This is the top cover of a bench microwave reactor with mains and 4 kV inside. Datum is the vessel's axis on the bench, y to the rear. The lower cover ends at z 138.5: a half circle of 178 radius in front, straight sides to y 255. Two posts with M4 threads end at z 203, at x ±74, y -43. A rear flange at z 193 has M4 threads at x ±110, y 240; below it a steel panel closes the back at y 253. Round the axis, a lock ring 94 across ends at z 178. The vessel's lugs, 84 across, pass down through your cover, and a drip sleeve 115 across must stand in it at z 182; the sleeve's lip, 89.6 across outside and 86.4 inside, hangs through to z 178.4. A loose tray lies on top at z 206. Behind y 74 a shelf hangs at z 200; legs stand at x ±182. A thin trim band wraps the front from z 173 to 192, and must stay inside 179 radius. 150 a year.

With high voltage underneath, the sheet is flame-retardant ABS. I pressure-form it in a hollow tool, trim and drill it in a jig, and paint it. The wall is 3 mm.

The top has two levels. A plateau of 150 radius at z 206 bears on the two posts and carries the tray. It ends at y 15 and slopes down to z 196, which leaves 4 mm under the shelf. Flat-head M4 screws at posts and rear flange sit flush, so the tray lies flat.

Round the axis a well goes down to z 182, 58 mm in radius at its floor and wider above, so it leaves the tool and takes the sleeve. Its floor ends 1 mm above the lock ring. The 90 mm hole takes the sleeve's lip with 0.2 mm all round, and the lugs pass inside the lip with 1.2 mm; the floor still overlaps the ring.

The sides draw in from 178 at the seam to 170 at z 173 and lean 6° above that, which gives the band a seat well inside its limit.

CAD program (build123d, mm):

```python
"""Upper shell."""

import functools
import math
from build123d import *

UP = (0, 0, 1)
DOWN = (0, 0, -1)
BACK = (0, 1, 0)
RIGHT = (1, 0, 0)
UNDER = (Align.CENTER, Align.CENTER, Align.MAX)
SIDES = (-1, 1)


def at(x, y, z, axis=UP, turn=0):
    """A place whose z points along axis; on an upright face its y points up."""
    across = RIGHT if axis in (UP, DOWN) else Vector(UP).cross(Vector(axis))
    return Location(Plane((x, y, z), across, axis)) * Rot(0, 0, turn)


def polar(r, angle):
    return r * math.cos(math.radians(angle)), r * math.sin(math.radians(angle))


def circle_of(r, angles, z, axis=UP):
    return [at(*polar(r, angle), z, axis) for angle in angles]


def sunk(places, depth):
    return [place * Pos(0, 0, -depth) for place in places]


WALL = 3  # formed covers
TRIM = 8  # a formed cover runs so far past its trimmed rim
CLEAR = {2: 2.4, 3: 3.4, 4: 4.5, 5: 5.5}
REACTOR_R, REACTOR_BACK = 178, 255
SEAM_Z = 140
SHELL_TOP = 196
PLATEAU_TOP = 206
BAND_R = 170
BAND_Z = (173, 192)
BAND_LEAN = 6
PLATEAU_R, PLATEAU_BACK = 150, 15  # under the spill tray
SHELL_WELL_R = 59
WELL_Z = 182
WELL_HOLE = 90
CHASSIS_BACK = 253
SHELL_REAR_SCREWS = [at(side * 110, CHASSIS_BACK - 13, SHELL_TOP) for side in SIDES]
POST_H = 43
GUIDE_TOP = 152
GUIDE_WALL = 9
GUIDE_LID = 8
RING_R = 81
LID_TOP = GUIDE_TOP + GUIDE_LID
WALL_R = RING_R + GUIDE_WALL / 2
SHELL_POSTS = circle_of(WALL_R, (-30, -150), LID_TOP)
SHELL_FRONT_SCREWS = sunk(SHELL_POSTS, -POST_H - WALL)


def holes(places, d, depth, lead=0):
    """Holes from each place along its -z, starting lead above it."""
    with Locations(*sunk(places, -lead)):
        Cylinder(d / 2, depth + lead, align=UNDER, mode=Mode.SUBTRACT)


def countersunk(places, d, depth):
    """Clearance holes for ISO 10642 heads."""
    holes(places, CLEAR[d], depth, 1)
    with Locations(*sunk(places, -1)):
        Cone(d / 2, 1.12 * d + 1, 0.62 * d + 1, align=UNDER, mode=Mode.SUBTRACT)


def outline(corners):
    """A face from corners (u, v), or (u, v, radius) where they are rounded."""
    with BuildSketch() as sketch:
        Polygon(*[corner[:2] for corner in corners], align=None)
        for corner in corners:
            if len(corner) == 3 and corner[2] > 0:
                fillet(sketch.vertices().sort_by_distance((*corner[:2], 0))[0], corner[2])
    face = sketch.sketch.face()
    return face if face.normal_at().Z > 0 else -face


def inset_face(face, by):
    return Face(face.outer_wire().offset_2d(-by)) if by else face


def revolved(corners, mode=Mode.ADD):
    """Revolves a half section (r, z) about z."""
    revolve(Plane.XZ * outline(corners), Axis.Z, mode=mode)


def block(xs, ys, zs, mode=Mode.ADD):
    with Locations(tuple(sum(span) / 2 for span in (xs, ys, zs))):
        Box(*[abs(span[1] - span[0]) for span in (xs, ys, zs)], mode=mode)


def prism(face, axis, start, end, mode=Mode.ADD):
    """Extrudes an outline in (y, z), (x, z) or (x, y) along "x", "y" or "z"."""
    plane, way = {"x": (Plane.YZ, RIGHT), "y": (Plane.XZ, BACK), "z": (Plane.XY, UP)}[axis]
    extrude(Pos(Vector(way) * start) * (plane * face), abs(end - start), dir=Vector(way) * math.copysign(1, end - start), mode=mode)


def rectangle(us, vs, radius=0):
    return outline([(us[0], vs[0], radius), (us[1], vs[0], radius), (us[1], vs[1], radius), (us[0], vs[1], radius)])


def d_body(section, back):
    """A half section (r, z), turned round the front and run straight to the back."""
    with BuildPart() as body:
        revolve(Plane.XZ * section, Axis.Z, 360)
        split(bisect_by=Plane.XZ, keep=Keep.TOP)
        extrude(body.faces().filter_by(Plane.XZ).sort_by(Axis.Y)[-1], back, dir=BACK)
    return body.part


def half_section(corners, inset):
    """The right half of a symmetric section that is given by its right side, from below."""
    whole = inset_face(outline(corners + [(-c[0], *c[1:]) for c in corners[::-1]]), inset)
    return (whole & rectangle((0, 2 * REACTOR_R), (-REACTOR_R, 2 * REACTOR_R))).faces()[0]


def band_r(z):
    return BAND_R - (z - BAND_Z[0]) * math.tan(math.radians(BAND_LEAN))


@functools.cache
def upper_shell_body(inset):
    side = [(REACTOR_R + 0.3, SEAM_Z - TRIM), (REACTOR_R - 0.8, SEAM_Z + 18, 36), (band_r(BAND_Z[0] - 2), BAND_Z[0] - 2, 4), (band_r(SHELL_TOP), SHELL_TOP, 6)]
    plateau = [(PLATEAU_R + 10, SHELL_TOP - 12), (PLATEAU_R, PLATEAU_TOP, 5)]
    rear = outline([(PLATEAU_BACK + 40, PLATEAU_TOP - 20), (PLATEAU_BACK - 20, PLATEAU_TOP + 10), (REACTOR_R, PLATEAU_TOP + 10), (REACTOR_R, PLATEAU_TOP - 20)])
    well = [(0, WELL_Z - inset), (SHELL_WELL_R - 1 + inset, WELL_Z - inset, 3 + inset), (SHELL_WELL_R + inset, PLATEAU_TOP + 5), (0, PLATEAU_TOP + 5)]
    with BuildPart() as raised:
        add(d_body(half_section(plateau, inset), PLATEAU_BACK + 35))
        prism(inset_face(rear, -inset), "x", -REACTOR_R, REACTOR_R, Mode.SUBTRACT)
    with BuildPart() as body:
        add(d_body(half_section(side, inset), REACTOR_BACK + TRIM))
        add(raised.part)
        revolved(well, Mode.SUBTRACT)
    return body.part


def formed(body, xs, ys, zs, wall=WALL):
    """The skin of a body, trimmed to a box."""
    add(body(0))
    block(xs, ys, zs, Mode.INTERSECT)
    add(body(wall), mode=Mode.SUBTRACT)


WIDE = (-400, 400)

with BuildPart() as shell:
    formed(upper_shell_body, WIDE, (-400, REACTOR_BACK), (SEAM_Z, 400))
    holes([at(0, 0, WELL_Z)], WELL_HOLE, WALL + 1, 1)
    countersunk(SHELL_FRONT_SCREWS + SHELL_REAR_SCREWS, 4, WALL + 1)

result = shell.part
```
